Two of these join a carrying handle to the plastic body of a tabletop box, so 40,000 are needed a year. Sizes are in millimetres along the pivot's axis, outward from the bottom of its socket in the body.

- The socket is 8.3 across, with a flat 3.15 from its centre, and is 3.9 deep.
- A 2.9 x 9.5 thread-forming screw comes from inside the body and enters 6.3 past the socket's bottom.
- The ABS arm of the handle has an 8.3 bore. Its inner face is at 4 and its outer face at 8.5. A recess 18 across leaves 2.4 of arm round the bore.
- A wave washer, 8.4 x 16, lies in the recess and works at 0.6 high, for friction.
- The arm swings 110° and pulls sideways with 45 N. The pivot must not turn with it.
- Nothing may stand out past the arm. Dry, indoor use without grease.

An ABS arm has to swing on this part without grease, so it is moulded in acetal, which slides well when dry.

The shank is 8 mm across and 7 mm long. Its first 4 mm carry a flat 3 mm from the centre, which the socket's flat keeps from turning. The arm turns on the full round beyond it. Across the flatted section, about 42 mm², the 45 N pull gives roughly 1 MPa in shear.

When the screw draws the shank down to the socket's bottom, the head's underside stands 3 mm above the arm's inner face. That is the arm's 2.4 mm plus the washer's 0.6 mm, so the friction is set by the part and not by how hard the screw is driven. The head is 17 mm across to cover the washer, and 1.5 mm thick to end flush with the arm.

A 2.3 mm pilot runs up the shank and stops under the head, out of sight. A 0.4 mm chamfer leads the end into the socket.

The model, in OpenSCAD:

```openscad
// Handle pivot.

$fn = 96;

DRAFT = 0.5;
PILOT = 2.3;
HANDLE_X = 134.5;
STRAP_T = 4.5;
PIVOT_D = 8;
PIVOT_HEAD = 17;
HEAD_T = 1.5;
SOCKET_X = 126;
HUB_X = HANDLE_X - STRAP_T;
PIVOT_FLAT = 3;
CHAMFER = 0.4;

length = HANDLE_X - SOCKET_X;
eps = 0.01;

// A block, w x d at its root, drafted toward its tip.
module rib(x, y, w, d, root, tip) {
    inset = 2 * (tip - root) * tan(DRAFT);
    translate([x, y, root])
        linear_extrude(height = tip - root, scale = [(w - inset) / w, (d - inset) / d])
            square([w, d], center = true);
}

module pivot() {
    difference() {
        rotate_extrude()
            polygon([
                [0, 0],
                [PIVOT_D / 2 - CHAMFER, 0],
                [PIVOT_D / 2, CHAMFER],
                [PIVOT_D / 2, length - HEAD_T],
                [PIVOT_HEAD / 2, length - HEAD_T],
                [PIVOT_HEAD / 2, length],
                [0, length]
            ]);
        translate([0, 0, -eps])
            cylinder(d = PILOT, h = length - HEAD_T + eps);
        rib(PIVOT_FLAT + 1, 0, 2, PIVOT_D, -eps, HUB_X - SOCKET_X);  // flat against turning
    }
}

pivot();
```
